The floor of a walking robot's body, one a year, holds the batteries and the lower pivots of six legs, and has to be light. From its centre, with x toward one side's middle, six posts stand at radius 215, at 0°, 60° and so on, with countersunk M6 screws from below; at 30°, 90° and so on come a rubber foot's M6 screw at radius 215 and, at 265, a pivot pin of 9.95 with a 30 flange underneath and four M4 screws on a 20 circle, the first pointing outward. M4 screws from above hold electrical units at x ±243, y −21/61; x ±162, y −5/61; x 0, y −180/−136; and battery straps, measured square to a side and counter-clockwise along it, at 57/161 and 1/79 (side 300°), and 65/153 and −84/−6 (side 240°), while each pivot pushes sideways with 310 N and each foot up with 70 N.

The loads enter near the rim, at radius 215 and beyond, so that is where the metal stays. I laser-cut a hexagon from 8 mm 6061-T6, 600 across corners before they are rounded by 5. That covers the pivots' flanges, which reach 280 along the corner lines.

Six triangular pockets, 4 mm deep, are routed into the underside between 18 and 146 mm out from the centre toward each side. They take off 6 × 10,550 mm² × 4 mm × 2.7 g/cm³ = 0.7 kg. Ribs 10 mm wide remain along the diagonals. The upper face stays flat for the batteries, and the inner strap screws still find 4 mm of thread in the pockets' floors.

All M4 and M6 holes, except those for the posts, are tapped right through, so no loose nuts are needed. The pivot bores are 10 mm, reamed from the same datum as the rest. The post screws are countersunk from below.

CAD program (CadQuery, mm):

```python
"""Bottom plate."""

from math import cos, radians, sin, tan
import cadquery as cq

PLATE_R, PLATE_T, PLATE_CORNER = 300, 8, 5  # hexagon, to its corners
HIP_R = 265  # circle of the swing axes
POST_R = 215
BUMPER_R = 215  # six rubber feet under the belly: it sits on them, with the legs' lift brackets 12 above the ground
POCKET_OUT, POCKET_RIB, POCKET_CORNER, POCKET_DEPTH = 146, 10, 8, 4  # six pockets that lighten the bottom plate from below
LEG_AT = [90, 30, -30, -90, -150, 150]
CLEAR = {3: 3.4, 4: 4.5, 5: 5.5, 6: 6.6, 8: 9, 10: 11}
SINK = {4: 9.0, 6: 13.5, 10: 22.4}
AXLE_CIRCLE = 20
AXLE_PILOT = 10
PACK_L = 160
PACK_W = {"12 V": 80, "7.4 V": 64}
PACK_SIDE, PACK_OUT, PACK_ALONG = {"12 V": 300, "7.4 V": 240}, 109, {"12 V": 40, "7.4 V": 45}
STRAP_W = 30
STRAP_HOLE = 12
STRAP_SET = 26  # from the pack's end to the strap's edge, so that a driver reaches every screw through the opening in the body's top plate
RELAY_AT, FUSE_AT, RADIO_AT = (243, 20), (162, 28), (0, -158)  # x, y; the 7.4 V rail's relay and fuse block stand at -x
RELAY = (32, 72, 28)
FUSE = (28, 56, 28)
RADIO = (44, 34, 20)
EAR = 5


def ring(circle, start=0, count=4):
    """Points evenly round a pitch circle."""
    return [(circle / 2 * cos(radians(start + k * 360 / count)), circle / 2 * sin(radians(start + k * 360 / count))) for k in range(count)]


def pos(x, y):
    return cq.Location((x, y, 0))


def turned(angle):
    return cq.Location((0, 0, 0), (0, 0, 1), angle)


def side(angle, out=0, along=0):
    """A place at one side of the body: x points out, y along."""
    return turned(angle) * pos(out, along)


def side_holes(kind):
    """Where one kind of part is screwed to the plates, in the body's x and y."""
    return [at.toTuple()[0][:2] for at in SCREWED[kind]]


HAND = {"12 V": 1, "7.4 V": -1}  # right and left
PACK_AT = {rail: side(PACK_SIDE[rail], PACK_OUT, hand * PACK_ALONG[rail]) * turned(90 * hand) for rail, hand in HAND.items()}
STRAP_AT = {rail: [at * turned(turn) * pos(PACK_L / 2, 0) for turn in (0, 180)] for rail, at in PACK_AT.items()}
RELAYS, FUSES = ([pos(hand * x, y) for hand in HAND.values()] for x, y in (RELAY_AT, FUSE_AT))
RADIO_STOP = pos(*RADIO_AT)
SWING_HORNS = [side(angle, HIP_R) for angle in LEG_AT]
SCREWED = {
    "strap": [at * pos(-STRAP_SET - STRAP_W / 2, y * (PACK_W[rail] / 2 + STRAP_HOLE)) for rail in HAND for at in STRAP_AT[rail] for y in (1, -1)],
    "unit": [at * pos(0, y * (size[1] / 2 + EAR)) for size, places in ((RELAY, RELAYS), (FUSE, FUSES), (RADIO, [RADIO_STOP])) for at in places for y in (1, -1)],
    "axle": [at * pos(x, y) for at in SWING_HORNS for x, y in ring(AXLE_CIRCLE)],
}
BOTTOM_TAPPED = [p for kind in ("axle", "strap", "unit") for p in side_holes(kind)]  # M4
POST_HOLES, HIP_HOLES, BUMPER_HOLES = ring(2 * POST_R, 0, 6), ring(2 * HIP_R, 30, 6), ring(2 * BUMPER_R, 30, 6)


def hexagon(radius, corner, thickness):
    return cq.Workplane("XY").polyline(ring(2 * radius, 30, 6)).close().extrude(thickness).edges("|Z").fillet(corner)


def pocket_cutter():
    """It leaves a rib along each diagonal, and the whole rim."""
    half = (POCKET_OUT - POCKET_RIB) * tan(radians(30))
    return (
        cq.Workplane("XY")
        .polyline([(POCKET_RIB, 0), (POCKET_OUT, -half), (POCKET_OUT, half)])
        .close()
        .extrude(POCKET_DEPTH)
        .edges("|Z")
        .fillet(POCKET_CORNER)
    )


pocket = pocket_cutter()
plate = hexagon(PLATE_R, PLATE_CORNER, PLATE_T)
for k in range(6):
    plate = plate.cut(pocket.rotate((0, 0, 0), (0, 0, 1), k * 60))

plate = (
    plate.faces(">Z")
    .workplane(origin=(0, 0, 0))
    .pushPoints(HIP_HOLES)
    .hole(AXLE_PILOT)
    .pushPoints(BOTTOM_TAPPED)
    .hole(4)
    .pushPoints(BUMPER_HOLES)
    .hole(6)
)
plate = (
    plate.faces("<Z")
    .workplane(origin=(0, 0, 0))
    .pushPoints(POST_HOLES)
    .cskHole(CLEAR[6], SINK[6], 90)
)

result = plate
```
